The lower shaft of a beading machine runs 343 mm above a steel deck. Behind its drive wheel a bearing plate steadies it. This part carries that plate.

Heights are above the deck, widths from the shaft's middle plane.
- The plate is held by four M16 bolts at ±130 mm, 110 and 170 mm high, and two 12 mm dowels at ±130 mm, 140 mm high.
- The plate finds its place on the shaft at assembly, so its position is only known then. Its seat must be square to the shaft.
- The drive pushes the shaft sideways, either way, with up to 12 kN, and lifts it with up to 4.3 kN.
- A gear pan passes over the part. It is 90 mm wide at 121 mm, and widens evenly to 252 mm at 245 mm.
- The gearmotor's stool, 290 mm wide and 48.5 mm high, begins 1 mm behind the seat.
- 60 a year.

The push is sideways, so an upright plate across the shaft takes it in its stiff plane. One 20 mm plate of S235 is laser cut and welded to the deck and to the front of the stool. It is 360 mm wide at the deck and 195 mm high.

A dip between two ears lets the gear pan through with about 10 mm all round.

The push acts 203 mm above the middle of the bolts, and the ears' bolts are 260 mm apart. With half the lift, one ear takes 12 x 203 / 260 + 4.3 / 2 = 11.5 kN. Beside an upper bolt an ear still has 54 x 19 mm, so this force makes about 11 MPa there.

Welding pulls the plate out of square. The ears are therefore faced afterwards, 1 mm deep, and tapped in the same set-up. Below them the plate keeps its full 20 mm and touches the stool.

The dowel holes wait until the bearing plate is bolted on in line, and are then reamed through both.

The model, in build123d:

```python
"""Bearing pedestal. Welded on the deck across the motor stool's front; its two ears are faced, on z = 0, for the bearing plate."""

from build123d import *

Z_DECK = 555
FOAM_T = 6
FOAM_SQUEEZE = 2
Z_LOW = 898
TAIL_T = 20
X_MOTOR = 468
MOTOR_BOSS_L = 25
STOOL_X = 2
X_TAIL = X_MOTOR + MOTOR_BOSS_L - FOAM_T + FOAM_SQUEEZE - TAIL_T  # the bearing plate's front
PLATE_FOOT_W = 310
Z_PLATE_FOOT = (640, 750)
PLATE_BOLT_Y = 130
Z_PLATE_BOLTS = (665, 725)
PLATE_DOWEL = (12, 35)
PEDESTAL_W, PEDESTAL_STEP, PEDESTAL_MOUTH, PEDESTAL_DIP, Z_PEDESTAL_DIP = 360, 630, 210, 100, 666
RISING = (Align.CENTER, Align.CENTER, Align.MIN)
SIDES = (-1, 1)
PX = (1, 0, 0)
PZ = (0, 0, 1)
NZ = (0, 0, -1)


def aim(at, way, x=None):
    """The place at a point whose z axis points the given way."""
    return Location(Plane(origin=at, x_dir=x or (PZ if abs(way[0]) > 0.9 else PX), z_dir=way))


def outline(points, plane=Plane.XY):
    """A closed outline through (u, v) or (u, v, corner radius)."""
    with BuildSketch(plane) as sketch:
        with BuildLine():
            Polyline(*[p[:2] for p in points], close=True)
        make_face()
        for u, v, radius in (p for p in points if len(p) == 3):
            fillet(sketch.vertices().sort_by_distance((u, v, 0))[0], radius)
    return sketch.sketch


def drill(places, way, diameter, depth):
    """Holes in the piece that is being built."""
    with Locations(*[aim(at, way) for at in places]):
        Cylinder(diameter / 2, depth, align=RISING, mode=Mode.SUBTRACT)


def block(xs, ys, zs, mode=Mode.ADD):
    """A block between two values of each of x, y and z."""
    with Locations((sum(xs) / 2, sum(ys) / 2, sum(zs) / 2)):
        Box(abs(xs[1] - xs[0]), abs(ys[1] - ys[0]), abs(zs[1] - zs[0]), mode=mode)


PLATE_BOLTS = [(s * PLATE_BOLT_Y, z - Z_LOW) for s in SIDES for z in Z_PLATE_BOLTS]
PLATE_DOWELS = [(s * PLATE_BOLT_Y, sum(Z_PLATE_BOLTS) / 2 - Z_LOW) for s in SIDES]
PEDESTAL_BACK = X_MOTOR + STOOL_X - X_TAIL


def about_shaft(half):
    """An outline that is alike on both sides, through (y, z) of the machine, with its origin on the lower shaft's axis."""
    half = [(y, z - Z_LOW, *corner) for y, z, *corner in half]
    return outline(half + [(-y, *rest) for y, *rest in half[::-1]])


top = Z_PLATE_FOOT[1]
with BuildPart() as part:
    with BuildSketch(Plane.XY.offset(PEDESTAL_BACK)):
        add(about_shaft([(PEDESTAL_W / 2, Z_DECK), (PLATE_FOOT_W / 2, top, 10), (PEDESTAL_MOUTH / 2, top, 10), (PEDESTAL_DIP / 2, Z_PEDESTAL_DIP, 10)]))
    extrude(amount=TAIL_T, dir=NZ)
    block((-PEDESTAL_W, PEDESTAL_W), (PEDESTAL_STEP - Z_LOW, 0), (0, PEDESTAL_BACK), Mode.SUBTRACT)
    drill([(*at, 0) for at in PLATE_BOLTS], NZ, 16, TAIL_T)
    drill([(*at, 0) for at in PLATE_DOWELS], NZ, PLATE_DOWEL[0], TAIL_T)

result = part.part
```
